A folding handle pulls a power module out of a running server. It sits over the fan outlet at the module's rear.
- Pivots: two shoulder rivets, 3.0 mm in diameter and 1.8 mm long under the head, on lugs whose inner faces are 31.4 mm apart. The lugs are 9 mm wide, with ends rounded about the pivots, and stand on ribs 21 mm long and 2.8 mm high on the rear face.
- The pivot axis is 4.8 mm behind the rear face and 20 mm above the module's underside.
- Folded down, the handle must stay above the underside and clear screw heads 2 mm high on the rear face. It swings about 180 degrees.
- Folded out, it takes a 100 N straight pull.
- One finger must fit: at least 22 mm wide, and 18 mm deep from the rear face.
- It should cover little of the outlet, which blows warm air.
- 100,000 are needed each year.

Wire blocks the least air, so the handle is a U of 3 mm cold-drawn 304 stainless, bent with one radius of 6 mm at its centreline.

The legs are 29.6 mm apart on centre, leaving 26.6 mm for the finger. The crossbar lies 18 mm from the pivots. Folded down, its lower side is 0.5 mm above the module's underside; folded out, it leaves 21.3 mm to the rear face.

If the finger pulls at one point in the middle, the bending moment is at most 100 × 29.6 / 4 = 740 N·mm. That gives 279 MPa in the wire, which cold-drawn 304 carries.

The ends are hammered to 1.2 × 5.9 mm and pierced 3.2 mm. They fit the rivets' 1.8 mm shoulders with 0.6 mm of play, and no separate eyes are needed. Beside each hole 2 × 1.34 × 1.2 mm = 3.2 mm² remains, so 50 N makes only 16 MPa.

The model, in CadQuery:

```python
"""Handle, folded down.

The origin lies on the pivot axis, midway between the lugs. Z points up and Y away
from the module: its rear face is at y = -4.8, its underside at z = -20.
"""

import cadquery as cq

PLAY = 0.3  # on each side of a flattened end, to the lug and to the rivet's head
PANEL_T = 1
PIVOT_D = 3
LUG_X = 16.7
WIRE, HANDLE_REACH, HANDLE_R, HANDLE_EYE, HANDLE_FLAT = 3, 18, 6, 3, 7.5
HANDLE_X = LUG_X - PANEL_T - PLAY - 0.2 * WIRE

neck = HANDLE_EYE - HANDLE_FLAT
path = (
    cq.Workplane("XZ")
    .moveTo(-HANDLE_X, neck - 1.2 * WIRE)
    .lineTo(-HANDLE_X, HANDLE_R - HANDLE_REACH)
    .tangentArcPoint((HANDLE_R - HANDLE_X, -HANDLE_REACH), relative=False)
    .lineTo(HANDLE_X - HANDLE_R, -HANDLE_REACH)
    .tangentArcPoint((HANDLE_X, HANDLE_R - HANDLE_REACH), relative=False)
    .lineTo(HANDLE_X, neck - 1.2 * WIRE)
)
handle = (
    cq.Workplane("XY", origin=(-HANDLE_X, 0, neck - 1.2 * WIRE))
    .circle(WIRE / 2)
    .sweep(path)
)
for x in (-HANDLE_X, HANDLE_X):  # the ends are hammered flat and pierced
    taper = (
        cq.Workplane("XY", origin=(x, 0, neck - 1.2 * WIRE))
        .circle(WIRE / 2)
        .workplane(offset=1.2 * WIRE)
        .rect(0.4 * WIRE, 1.96 * WIRE)
        .loft()
    )
    flat = (
        cq.Workplane("XY", origin=(x, 0, neck))
        .rect(0.4 * WIRE, 1.96 * WIRE)
        .extrude(HANDLE_FLAT)
    )
    handle = handle.union(taper).union(flat)
handle = handle.cut(
    cq.Workplane("YZ").circle(PIVOT_D / 2 + 0.1).extrude(1.5 * HANDLE_X, both=True)
)

result = handle
```
